Four six-port modules hang on this piece, which bolts to a 19-inch rack: 482.6 mm wide, 43.65 mm high at most, M6 screws on centres of 465.1 x 31.75 mm, with 450 mm between the posts. Modules sit on the middle line at 111 mm pitch. Each needs an opening for a 96.2 x 20.6 mm collar from the front, two 6.1 mm bosses at ±48.5 mm from its centre, and a key lug 1 mm wide that reaches from 10.7 to 11.9 mm above the middle. From behind, struts 1.2 mm wide bear up to 14.5 mm above and below the middle, and a board 38 mm high ends 14.5 mm back. A punch-down tool pushes forward with 150 N, up to 210 mm from the panel's centre. The frame may weigh 345 g; it works indoors, painted or plated, and 50,000 are needed a year.

Steel DC01, 1.5 mm thick, is stamped and folded in a progressive die, then powder coated. Bare height is 43.4 mm, so 0.1 mm of coat on each face still gives 43.6.

Flanges 15 mm deep make the web a channel that stands the blow at mid-span. They are 441 mm long and pass between the posts. Beyond them the ears are flat, and the neck there, 36.8 mm high, is the weakest place. The near screws take 150 × 442.5 / 465 = 143 N, and 143 N × 11 mm / 13.8 mm³ = 114 MPa. Sheet of 1.2 mm would give 179 MPa, too much for DC01, and 2 mm would weigh about 390 g. Twist from blows off the middle comes on top, so the neck needs a test.

Each window is 97 x 21.4 mm. Half-round notches of 6.8 mm in its ends pass the bosses, and one of 4 mm in the upper edge takes the lug; a module turned over meets solid steel. Round-ended reliefs, 3.3 mm deep, keep the bends from tearing into the ears.

The model, in CadQuery:

```python
"""Frame. Channel with flat ears; z = 0 is the back of its web, and the flanges point to -z."""

import cadquery as cq

PANEL_W, PANEL_H, SHEET, BEND_R = 482.6, 43.4, 1.5, 1
RACK_PITCH, RACK_SLOT = (465.1, 31.75), (11, 7)
FLANGE_L, FLANGE_D, FLANGE_R = 441, 15, 3
EAR_R, RELIEF_W, RELIEF_R = 3, 2, 1.5
RELIEF_D = 3.3  # the relief reaches past the bend
MODULES, MODULE_PITCH, SCREW_PITCH = 4, 111, 97
WINDOW, WINDOW_R = (SCREW_PITCH, 21.4), 1
BOSS_NOTCH, KEY_NOTCH = 6.8, 4  # half rounds in the window's ends and upper edge

ear_x, neck_h = FLANGE_L / 2 + RELIEF_W, PANEL_H - 2 * RELIEF_D + RELIEF_W

base = cq.Workplane("XY", origin=(0, 0, -FLANGE_D))
inside = (
    base.box(FLANGE_L, PANEL_H - 2 * SHEET, FLANGE_D, centered=(True, True, False))
    .edges("|X and >Z")
    .fillet(BEND_R)
)
channel = (
    base.box(FLANGE_L, PANEL_H, FLANGE_D + SHEET, centered=(True, True, False))
    .edges("|X and >Z")
    .fillet(BEND_R + SHEET)
    .cut(inside)
    .edges("|Y and <Z")
    .fillet(FLANGE_R)
)

relief_x, relief_y = ear_x - RELIEF_W / 2, PANEL_H / 2 - RELIEF_D
ear = (
    cq.Workplane("XY")
    .moveTo(FLANGE_L / 2, -neck_h / 2)
    .threePointArc((relief_x, -relief_y), (ear_x, -neck_h / 2))
    .lineTo(ear_x, -PANEL_H / 2)
    .lineTo(PANEL_W / 2, -PANEL_H / 2)
    .lineTo(PANEL_W / 2, PANEL_H / 2)
    .lineTo(ear_x, PANEL_H / 2)
    .lineTo(ear_x, neck_h / 2)
    .threePointArc((relief_x, relief_y), (FLANGE_L / 2, neck_h / 2))
    .close()
    .extrude(SHEET)
    .edges("|Z")
    .edges("<Y or >Y")
    .edges("<X")
    .fillet(RELIEF_R)
    .edges("|Z and >X")
    .fillet(EAR_R)
)

rack_slots = cq.Workplane("XY").rarray(*RACK_PITCH, 2, 2).slot2D(*RACK_SLOT).extrude(SHEET)
window = (
    cq.Workplane("XY")
    .box(*WINDOW, SHEET, centered=(True, True, False))
    .edges("|Z")
    .fillet(WINDOW_R)
    .union(cq.Workplane("XY").rarray(SCREW_PITCH, 1, 2, 1).circle(BOSS_NOTCH / 2).extrude(SHEET))
    .union(cq.Workplane("XY").center(0, WINDOW[1] / 2).circle(KEY_NOTCH / 2).extrude(SHEET))
)
windows = (
    cq.Workplane("XY")
    .rarray(MODULE_PITCH, 1, MODULES, 1)
    .eachpoint(lambda loc: window.val().moved(loc))
)

result = channel.union(ear).union(ear.mirror("YZ")).cut(rack_slots).cut(windows)
```
